A flat cable enters a prosthetic hand through a window in its metal neck. Something must keep the cable off the metal edges and most splashes out of the palm.

- The window is 10 mm square with 3.2 mm corner radii and straight walls, over 10 mm deep. The part sits in its palm end, flush with the metal above the cable; beside and below the cable the metal runs on 3.4 mm toward the palm.
- The cable is 1.2 mm thick and about 5 mm wide. It passes through the middle and moves a little when the wrist bends. On the wrist's side of the part it lies in a braided sleeve.
- One end of the cable is already soldered and the other has a wide plug, so the part can't be threaded on from an end.
- It goes in and comes out by hand, without tools.
- Sweat, skin grease, and frost down to -10 °C.
- We need 150 a year and won't pay for a mould.

With no mould allowed, the shape has to come out of flat sheet. I cut it by laser from 3 mm nitrile rubber, which stands skin grease. So thin a part keeps the cable off the metal only at the window's palm end; toward the wrist the braided sleeve does that.

It is 10.2 mm square for the 10 mm window, with the corners grown to match, so it grips by its own squeeze. A slot 1.2 mm wide starts 2.6 mm to one side of the middle and runs out through the opposite edge. The cable slips in sideways, between its soldered end and its plug. When the rubber is pushed home, the window closes the slot by about 0.2 mm and nips the cable.

It comes out by a loop of cord. Flush with the metal above and sunk in it below, a plain block would leave fingers nothing to hold but the cable, and a pull on that strains the solder. So the laser also cuts two 1 mm holes, 2.8 mm above the middle and 2 mm to each side. A 0.8 mm polyester cord runs through both and is tied on the palm's side into a loop 15 mm long, enough for finger and thumb. The holes go above the cable, where no metal stands in front of them.

Beyond the cable's edge some 2.5 mm of the slot stays about 1 mm open. That is a way in for a drop of water, and the cord can wick in a little more, so this is a splash guard and not a seal.

CAD program (build123d, mm):

```python
"""Neck grommet. Slit to its side, so that it slips over the flat lead; the window makes it nip the lead. A loop of cord pulls it out."""

import math
from build123d import *

WRIST_LEAD_THICK = 1.2
NECK_WINDOW = 10
GROMMET_THICK = 3
GROMMET_SQUEEZE = 0.1
CORD_HOLE_D = 1
CORD_HOLES = [(-2, 2.8), (2, 2.8)]  # above the lead, clear of the metal that runs on toward the palm


def outline(plane, points):
    """A polygon on the plane. A third number rounds that corner."""
    face = Face(Wire.make_polygon([p[:2] for p in points]))
    for p in points:
        if len(p) > 2:
            face = face.fillet_2d(p[2], [min(face.vertices(), key=lambda v: math.dist((v.X, v.Y), p[:2]))])
    return plane * (face if face.normal_at().Z > 0 else -face)


def oblong(plane, u0, u1, v0, v1, r=0):
    return outline(plane, [(u, v, r) if r else (u, v) for u, v in ((u0, v0), (u1, v0), (u1, v1), (u0, v1))])


def neck_window(plane, more=0.0):
    """The wrist lead's way."""
    half = NECK_WINDOW / 2 + more
    return oblong(plane, -half, half, -half, half, 3.2 + more)


with BuildPart() as grommet:
    extrude(neck_window(Plane.XY, GROMMET_SQUEEZE), GROMMET_THICK)
    extrude(oblong(Plane.XY, -2.6, NECK_WINDOW, -WRIST_LEAD_THICK / 2, WRIST_LEAD_THICK / 2), GROMMET_THICK, mode=Mode.SUBTRACT)
    with Locations(CORD_HOLES):
        Hole(CORD_HOLE_D / 2)  # for the loop, tied on the palm's side

result = grommet.part
```
